The base of a robotic thumb holds a motor on a metal carrier. This is the half of its casing at x < 0. Datum: the thumb's bend axis = x; y to the back, z toward the thumb's tip.

- The other half meets it at the plane x = 0.
- Carrier flank at x = -7, with M1.6 threads at (y, z) = (4.2, -4.7), (10.6, -3.4) and (-4, 13).
- A boss on the carrier, 5.4 mm across at (9.9, 11.6), stands out to x = -8.2. It takes the screw that locks the motor.
- The motor, 12 mm, lies along z at y = 9.9 from z = 13.7 to 43.7. It is held only at its lower end and should be steadied.
- The next segment pivots at (-3, 31), is up to 22 mm wide and bends 42° to the front.
- A hinged bracket enters from below.
- A soft pad will cover the front, including the third thread.
- Room: x to -14, y from -18 to 21.
- Up to 40 N pressed on the front. Visible, indoors, removable. 2,000 a year.

This half casing needs a smooth outside, two large openings and firm seats on the carrier. It is die-cast in A380 and drawn along x, so no slides are needed: the edges of root and mouth lean 0.7° that way.

The wall is 1.3 mm. At its widest the half reaches x = -11.9, well clear of the 12 mm motor. Its inner edge stops 0.125 mm short of the middle plane, half of the seam.

A plain wall would not clear the carrier's boss at (9.9, 11.6): the boss's rim would reach 0.15 mm into it, and the half could not seat. So the inside has a round relief there, 6 mm across and down to x = -8.4, which clears the boss by 0.2 mm and leaves 0.9 mm of wall.

Three bosses run in to the carrier's flank at x = -7. Each keeps a 1 mm floor under an M1.6 head, sunk in a pocket, so a 3 mm screw still has 2 mm of thread and the pad can lie over the front one. At (10.6, -3.4) the skin curves away, and the head stands up to 0.3 mm out. A closed pocket at (4.2, -4.7) would leave a rim of only 0.5 mm at the root's edge, too thin to fill surely in A380. So a slot 3 mm wide opens that pocket to the root; its floor still reaches 0.5 mm past the head.

A fourth boss, at (12.5, 25), takes an M2 set screw that bears on the motor's side and steadies it. The mouth is cut back round the next segment's joint, and the root rises toward the front so that the bracket can swing.

The part in CadQuery (millimetres):

```python
"""Thumb far cover."""

import math
import cadquery as cq

DRAFT = 0.7  # degrees, on castings
LEAN = math.tan(math.radians(DRAFT))
PITCH = {1.6: 0.35, 2: 0.4, 2.5: 0.45, 3: 0.5, 4: 0.7, 6: 1, 9: 0.5}  # by the thread's diameter
CLEAR = {1.6: 1.8, 2: 2.2, 2.5: 2.7, 3: 3.4, 4: 4.5, 6: 6.6}
MODULE = 0.5
SECTOR_TEETH = 28
WORM_D = 5.8
CENTRES = (WORM_D + MODULE * SECTOR_TEETH) / 2
MOTOR_D = 12
CARRIER_OUT = 7
COVER_ROWS = ((-11, -7.1, 7.1, -3, 15.6, 3, 3, 5), (-6, -9.45, 9.45, -8, 16.6, 3.2, 3.2, 3.5), (0, -10.4, 10.4, -12.5, 17.6, 3, 3.1, 2), (7, -11.2, 11.2, -15, 18, 2.8, 2.8, 1),
              (16, -11.9, 11.9, -15.6, 18, 2.7, 2.6, 0.5), (26, -11.8, 11.8, -15.4, 17.8, 2.7, 2.4, 1), (36, -10.6, 10.6, -12, 17.6, 2.6, 2.3, 4), (44, -8.8, 8.8, -5, 17.4, 2.4, 2.2, 7.5),
              (48, -6.6, 6.6, 0, 15.6, 2.2, 2.1, 8), (50, -4, 4, 3, 12.6, 2, 2, 8))
COVER_WALL = 1.3
COVER_SEAM = 0.25
COVER_ROOT = [(-17, 9.3), (-7, -0.8, 6), (9.5, -10.4, 4), (20, -8.4)]
COVER_MOUTH = [(-17, 26), (-11.6, 25.6, 1), (-7.4, 21, 6), (2.4, 22.6, 8), (6.4, 30, 8), (5.2, 38, 3), (7.5, 43, 3), (7.5, 52)]
COVER_SCREWS = [(4.2, -4.7), (10.6, -3.4), (-4, 13)]  # the last lies under the pad
STEADY_AT, STEADY_L, STEADY_SINK = (12.5, 25), 2.5, 3  # a set screw in each cover steadies the motor
LOCK_AT, LOCK_ROOM_D, LOCK_ROOM_END = (CENTRES, 11.6), 6, 8.4  # a relief for the carrier's boss, which stands out to 8.2
FAR = 60  # past the edge of any small piece


def drill(at, profile):
    """A hole that runs along -x from its mouth, from points (radius, depth)."""
    points = [(0, 0), *[(-depth, r) for r, depth in profile]]
    return cq.Workplane("XY", origin=at).polyline(points).close().revolve(360, (0, 0, 0), (1, 0, 0))


def outline(corners, x):
    """A wire across x from corners (y, z) or (y, z, radius)."""
    stops = []
    for before, here, after in zip([corners[-1], *corners], corners, [*corners[1:], corners[0]]):
        p = cq.Vector(x, *here[:2])
        if len(here) < 3:
            stops.append((p,))
            continue
        a, b = (cq.Vector(x, *before[:2]) - p).normalized(), (cq.Vector(x, *after[:2]) - p).normalized()
        r, half = here[2], a.getAngle(b) / 2
        stops.append((p + a * (r / math.tan(half)), p + (a + b).normalized() * (r / math.sin(half) - r), p + b * (r / math.tan(half))))
    edges = []
    for stop, following in zip(stops, [*stops[1:], stops[0]]):
        if len(stop) > 1:
            edges.append(cq.Edge.makeThreePointArc(*stop))
        if (following[0] - stop[-1]).Length > 1e-6:
            edges.append(cq.Edge.makeLine(stop[-1], following[0]))
    return cq.Wire.assembleEdges(edges)


def taper(low, high, start, end):
    """A ruled solid along x between two like outlines."""
    return cq.Solid.makeLoft([outline(low, start), outline(high, end)], True)


def post(at, d, length, angle=1.5):
    """A round boss or cored hole along x that narrows from its root."""
    return cq.Solid.makeCone(d / 2, d / 2 - length * math.tan(math.radians(angle)), length, cq.Vector(*at), cq.Vector(1, 0, 0))


def section(z, x0, x1, y0, y1, n, mid):
    """A full oval at height z, widest at y = mid, from where both halves lean in. n: (front, back), 2 an ellipse, 6 nearly square."""
    x, half, edges = (x0 + x1) / 2, (x1 - x0) / 2, []
    for deep, power in zip((y0 - mid, y1 - mid), n):
        lean = min(2 * LEAN * abs(deep), 0.6 * half)
        turns = [k * math.pi / 400 for k in range(401)]
        rise = [abs(math.sin(t)) ** (2 / power) if 0 < k < 400 else 0 for k, t in enumerate(turns)]
        fine = [cq.Vector(x + (half - lean * r) * math.copysign(abs(math.cos(t)) ** (2 / power), math.cos(t)), mid + deep * r, z) for t, r in zip(turns, rise)]
        run = [0]
        for a, b in zip(fine, fine[1:]):
            run.append(run[-1] + (b - a).Length)
        points, i = [fine[0]], 0
        for k in range(1, 14):
            s = run[-1] * k / 14
            while run[i + 1] <= s:
                i += 1
            points.append(fine[i] + (fine[i + 1] - fine[i]) * ((s - run[i]) / (run[i + 1] - run[i])))
        points.append(fine[-1])
        ways = [cq.Vector(-2 * lean, way * deep, 0).normalized() * (run[-1] / 14) for way in (1, -1)]
        edges.append(cq.Edge.makeSpline(points, tangents=ways, parameters=list(range(15)), scale=False))
    return cq.Wire.assembleEdges(edges)


def even(rows, count):
    """Rows at even steps, on curves that pass through the given ones without overshoot."""
    steps = [math.hypot(b[0] - a[0], max(abs(v - u) for u, v in zip(a[1:5], b[1:5]))) for a, b in zip(rows, rows[1:])]
    rates = [[(v - u) / h for u, v in zip(a, b)] for a, b, h in zip(rows, rows[1:], steps)]
    slopes = [rates[0], *([2 * p * q / (p + q) if p * q > 0 else 0 for p, q in zip(a, b)] for a, b in zip(rates, rates[1:])), rates[-1]]
    out = []
    for i in range(count):
        s, k = i * sum(steps) / (count - 1), 0
        while k < len(steps) - 1 and s > steps[k]:
            s, k = s - steps[k], k + 1
        t, h = s / steps[k], steps[k]
        out.append([(1 + 2 * t) * (1 - t) ** 2 * a + t * (1 - t) ** 2 * h * p + t * t * (3 - 2 * t) * b + t * t * (t - 1) * h * q for a, b, p, q in zip(rows[k], rows[k + 1], slopes[k], slopes[k + 1])])
    return out


def skin(rows, wall=0, count=16):
    """A smooth solid along z through rows (z, x0, x1, y0, y1, front fullness, back fullness, widest line); with a wall, the room inside it."""
    rows = even(rows, count)
    near = [(rows[max(k - 1, 0)], rows[min(k + 1, count - 1)]) for k in range(count)]
    wires = []
    for row, (a, b) in zip(rows, near):
        sizes = [row[i] + wall * min(math.hypot(1, (b[i] - a[i]) / (b[0] - a[0])), 1.7) * (1 if i % 2 else -1) for i in range(1, 5)]
        wires.append(section(row[0], *sizes, row[5:7], row[7]))
    return cq.Workplane(obj=cq.Solid.makeLoft(wires))


COVER_SEAT = CARRIER_OUT + 1  # the heads of its screws bear here
STEADY_TOP = math.sqrt((MOTOR_D / 2) ** 2 - (STEADY_AT[0] - 0.75 - CENTRES) ** 2) + STEADY_L  # the rim of its flat point lies on the motor


def cover_cuts():
    """The open root and the mouth round the middle segment, both leaning for draft."""
    lean = 14 * LEAN

    def root(d):
        return [(FAR, -FAR), (FAR, COVER_ROOT[-1][1] + d), *[(y, z + d, *r) for y, z, *r in COVER_ROOT[::-1]], (-FAR, COVER_ROOT[0][1] + d), (-FAR, -FAR)]

    def mouth(d):
        return [(-FAR, COVER_MOUTH[0][1] - d), *[(y + d, z - d, *r) for y, z, *r in COVER_MOUTH], (-FAR, COVER_MOUTH[-1][1] - d)]

    return [taper(shape(0), shape(lean), -1, 13) for shape in (root, mouth)]


def cover_pockets():
    return [*[post((COVER_SEAT, *at), 3.3, 6, -1.5) for at in COVER_SCREWS], post((STEADY_TOP, *STEADY_AT), STEADY_SINK, 6, -1.5)]


def pocket_mouth():
    """It opens the first screw's pocket to the root, square to the edge, where a rim would be too thin to fill."""
    screw, a, b = (cq.Vector(*corner[:2]) for corner in (COVER_SCREWS[0], *COVER_ROOT[1:3]))
    edge = (b - a).normalized()
    out = cq.Vector(edge.y, -edge.x) * 4

    def plan(w):
        return [(p.x, p.y) for p in (screw - edge * w, screw - edge * w + out, screw + edge * w + out, screw + edge * w)]

    return taper(plan(1.5), plan(1.5 + 6 * LEAN), COVER_SEAT, COVER_SEAT + 6)


def cover_bosses():
    return [*[post((CARRIER_OUT, *at), 5.5, 6, -3) for at in COVER_SCREWS], post((MOTOR_D / 2 + 0.2, *STEADY_AT), 4.4, 6, -3)]


def cover_room():
    return skin(COVER_ROWS[:-1] + ((48.9, -5.6, 5.6, 1.2, 14.6, 2.1, 2, 8),), COVER_WALL)


def cast_thumb_cover():
    room = cover_room()
    for boss in cover_bosses():
        room = room.cut(boss)
    beyond_seam = cq.Workplane("YZ", origin=(COVER_SEAM / 2, 0, 0)).rect(2 * FAR, 2 * FAR).extrude(-FAR)
    cover = skin(COVER_ROWS).cut(room).cut(beyond_seam)
    for tool in [*cover_cuts(), *cover_pockets(), pocket_mouth()]:
        cover = cover.cut(tool)
    return cover


def make_thumb_cover():
    cover = cast_thumb_cover()
    r = CLEAR[1.6] / 2
    for at in COVER_SCREWS:
        cover = cover.cut(drill((COVER_SEAT, *at), [(r, 0), (r, 1.5), (0, 1.5 + 0.6 * r)]))
    r = (2 - PITCH[2]) / 2
    return cover.cut(drill((STEADY_TOP, *STEADY_AT), [(1, 0), (1, 3), (r, 3), (r, 3.8), (0, 3.8 + 0.6 * r)]))


cover = make_thumb_cover()
cover = cover.cut(post((CARRIER_OUT, *LOCK_AT), LOCK_ROOM_D, LOCK_ROOM_END - CARRIER_OUT))  # in this half alone

result = cover.mirror("YZ")
```
